Design the contact that joins a replaceable high-voltage needle to a circuit board. Its mouth is the datum, with depths measured inward along the needle.

The needle is 1.5 mm thick with a 0.25 mm chamfer on its foot, which must stop at 7.4 mm. A bought spring clip grips it: a 2.54 mm shell, pressed in, with fingers reaching 4 mm deep and a rim that rests on the mouth. The contact itself is pressed into a plastic bush with a 3.75 mm bore that holds it down to 6.4 mm.

The board's edge is at 9.9 mm and its top face lies 0.6 mm below the needle's axis. The joint is soldered and then everything behind the bush is cast in resin, which must not reach the needle. Current is microamps. Make 12,000 a year.

Round, stepped and solderable points to a turned part: free-cutting brass C360, nickel plated.

The body is 3.8 mm across, 0.05 mm over the bush's bore. It goes in mouth first, so its first 2.4 mm stay plain at 3.8 mm: they enter a bore that no knurl has scored, which closes tightly round them, and resin that runs along the knurl stops short of the mouth. Only the next 4 mm, down to the bush's end at 6.4 mm, are knurled to hold. Two bores are drilled from the mouth. The first, 2.5 mm wide and 4 mm deep, takes the clip with a light press and leaves a 0.65 mm wall. The second is 1.6 mm wide and guides the needle with 0.1 mm of play.

The needle's chamfered foot lands on the 118° drill cone at 7.4 mm, so an ordinary drill point is the depth stop. With the body 9 mm long, 1.3 mm of solid brass remains behind the cone and keeps the resin out.

A solder tail, 1.2 mm thick and 6 mm long, continues on the axis. Its radius equals the 0.6 mm offset, so it lies flat on the board and overlaps it by 5.1 mm.

The model, in CadQuery:

```python
"""Socket. The needle stops on the cone at the end of its bore."""

from math import radians, tan
import cadquery as cq

WALL = 1.5
SHROUD_TOP = 13
PLAY = 0.1
BUSH_BORE_L = 5.5
PASSAGE_L = 2
NEEDLE_D = 1.5
NEEDLE_L = 26
TIP_RECESS = 3.5
SOCKET_D = 3.8
SOCKET_L = 9
TAIL_D = 1.2
TAIL_L = 6
GUIDE_D, LEAD_IN, DRILL_POINT = 1.6, 0.25, 118
CLIP_D = 2.5
CLIP_L = 4
CLIP_T = 0.1
SOCKET_MOUTH = -WALL - BUSH_BORE_L - PASSAGE_L - CLIP_T
NEEDLE_FOOT = SHROUD_TOP - TIP_RECESS - NEEDLE_L
DRILL_CONE = 1 / tan(radians(DRILL_POINT / 2))
GUIDE_L = SOCKET_MOUTH - NEEDLE_FOOT - ((GUIDE_D - NEEDLE_D) / 2 + LEAD_IN) * DRILL_CONE


def socket_blank():
    """The socket's outside, with its solder tail; its mouth is z = 0."""
    tail = cq.Workplane("XY", origin=(0, 0, -SOCKET_L)).circle(TAIL_D / 2).extrude(-TAIL_L)
    return (
        cq.Workplane("XY")
        .circle(SOCKET_D / 2)
        .extrude(-SOCKET_L)  # its knurl is drawn plain
        .edges("%CIRCLE")
        .chamfer(LEAD_IN)
        .union(tail)
    )


socket = socket_blank()
for r, depth in ((CLIP_D / 2, CLIP_L), (GUIDE_D / 2, GUIDE_L)):
    bore = (
        cq.Workplane("XZ")
        .polyline([(0, 0), (0, -depth - r * DRILL_CONE), (r, -depth), (r, 0)])
        .close()
        .revolve(360, (0, 0), (0, 1))
    )
    socket = socket.cut(bore)
socket = socket.faces(">Z").edges(cq.selectors.RadiusNthSelector(0)).chamfer(PLAY)

result = socket
```
